When a pupil picks up the robot car, its caster ball must not fall out. Design the piece that keeps it in. The ball is steel, 10 mm across, and rolls on the table. Heights are from the table, and the ball's centre is the axis.

Above is a bracket with a flat underside at 15 mm and a plate 2 mm thick. It has 2.2 mm holes 8.5 mm left and right of the axis. The line sensor's board lies 2.4 mm above the plate and covers them; it lifts off once the bracket is off the car. A central post, 10.1 mm across at its end, comes down to 9.4 mm; a spherical hollow in that end seats the ball and takes all the upward thrust. The bracket's cheeks stand 12.4 mm left and right, and its stiffening beams 6.7 mm in front and behind.

What remains is the ball's weight, and up to 10 N sideways when a child leans on the car and pushes it. Expect dust and grit. 10,000 a year; the ball must come out for cleaning.

The bracket's post takes the thrust, so this can be a thin cup. I mould it in polycarbonate, which is tough enough for a 1.1 mm wall so close to the table.

The ball drops in from above, into a 10.3 mm bore that ends in a spherical seat. The mouth is 8 mm across, so a 10 mm ball can't pass. The cup ends 1.4 mm above the table. A slit in front, 1 mm wide, lets grit fall out.

Ten newtons at the ball's centre act 10 mm below the fixing face. That is 100 N mm on a tube with a section modulus of about 100 mm³, or 1 MPa before allowing for the slit.

Two bosses take 2 mm tapping screws from above, which come out for cleaning once the bracket is off the car and the board is off the bracket. Webs tie the bosses to the cup and reach to 0.1 mm from the cheeks, which steady it sideways.

The part in build123d (millimetres):

```python
"""Caster cup."""

from math import radians, tan
from build123d import *

DRAFT = 0.6
SLOPE = tan(radians(DRAFT))
SIDES = (-1, 1)
BASE = (Align.CENTER, Align.CENTER, Align.MIN)
HANG = (Align.CENTER, Align.CENTER, Align.MAX)
TAPPING_PILOT = 1.5
BALL_D = 10
CUP_D, CUP_BORE, CUP_Z, CUP_MOUTH, CUP_SLIT = 12.6, 10.3, 1.4, 8, 1
CUP_BOSS_X, CUP_BOSS_D, CUP_BOSS_Z, CUP_WEB_Z = 8.5, 4.6, 2.8, 3.9
PLATE_Z = 15
CHEEK_X = 12.4


def outline(corners, plane=Plane.XY):
    """A polygon through (u, v) or (u, v, radius) corners."""
    with BuildSketch() as sketch:
        Polygon(*[c[:2] for c in corners], align=None)
        for u, v, radius in (c for c in corners if len(c) == 3):
            fillet(sketch.vertices().sort_by_distance((u, v, 0))[0], radius)
    face = sketch.face()
    return plane * (face if face.normal_at().Z > 0 else -face)


def both_sides(half):
    """The corners of an outline that is symmetric about u = 0."""
    return half + [(-u, *rest) for u, *rest in reversed(half)]


def panel(width, y0, y1, radius, z=0):
    return outline(both_sides([(width / 2, y0, radius), (width / 2, y1, radius)]), Plane.XY.offset(z))


def drafted_post(d, z0, z1, at=(0, 0)):
    """A round boss or core, d across at its free end z1, growing toward z0."""
    height = abs(z1 - z0)
    plane = Plane((*at, z0), z_dir=(0, 0, 1 if z1 > z0 else -1))
    return Solid.make_cone(d / 2 + height * SLOPE, d / 2, height, plane)


centre = BALL_D / 2
with BuildPart() as cup:
    add(drafted_post(CUP_D - 0.1, PLATE_Z, CUP_Z))
    fillet(cup.edges().group_by(Axis.Z)[0], 0.6)
    for s in SIDES:
        add(drafted_post(CUP_BOSS_D, PLATE_Z, CUP_BOSS_Z, (s * CUP_BOSS_X, 0)))
    # webs tie the bosses to the cup and reach the bracket's cheeks
    for reach, width, z in ((CUP_BOSS_X, 3, CUP_BOSS_Z), (CHEEK_X - 0.1, 1.8, CUP_WEB_Z)):
        extrude(panel(2 * reach, -width / 2, width / 2, 0.5, PLATE_Z), z - PLATE_Z, taper=DRAFT)
    # the ball drops in from above and is kept by the rim
    add(drafted_post(CUP_BORE, PLATE_Z, centre), mode=Mode.SUBTRACT)
    with Locations((0, 0, centre)):
        Sphere(CUP_BORE / 2, arc_size2=0, align=HANG, mode=Mode.SUBTRACT)
    Cylinder(CUP_MOUTH / 2, centre, align=BASE, mode=Mode.SUBTRACT)
    # slit that lets grit fall out
    slit = [(CUP_SLIT / 2 + 0.12, CUP_Z), (CUP_SLIT / 2, PLATE_Z - 2)]
    extrude(outline(both_sides(slit), Plane.XZ), CUP_D, mode=Mode.SUBTRACT)
    add([drafted_post(TAPPING_PILOT, PLATE_Z, PLATE_Z - 9.5, (s * CUP_BOSS_X, 0)) for s in SIDES], mode=Mode.SUBTRACT)

result = cup.part
```
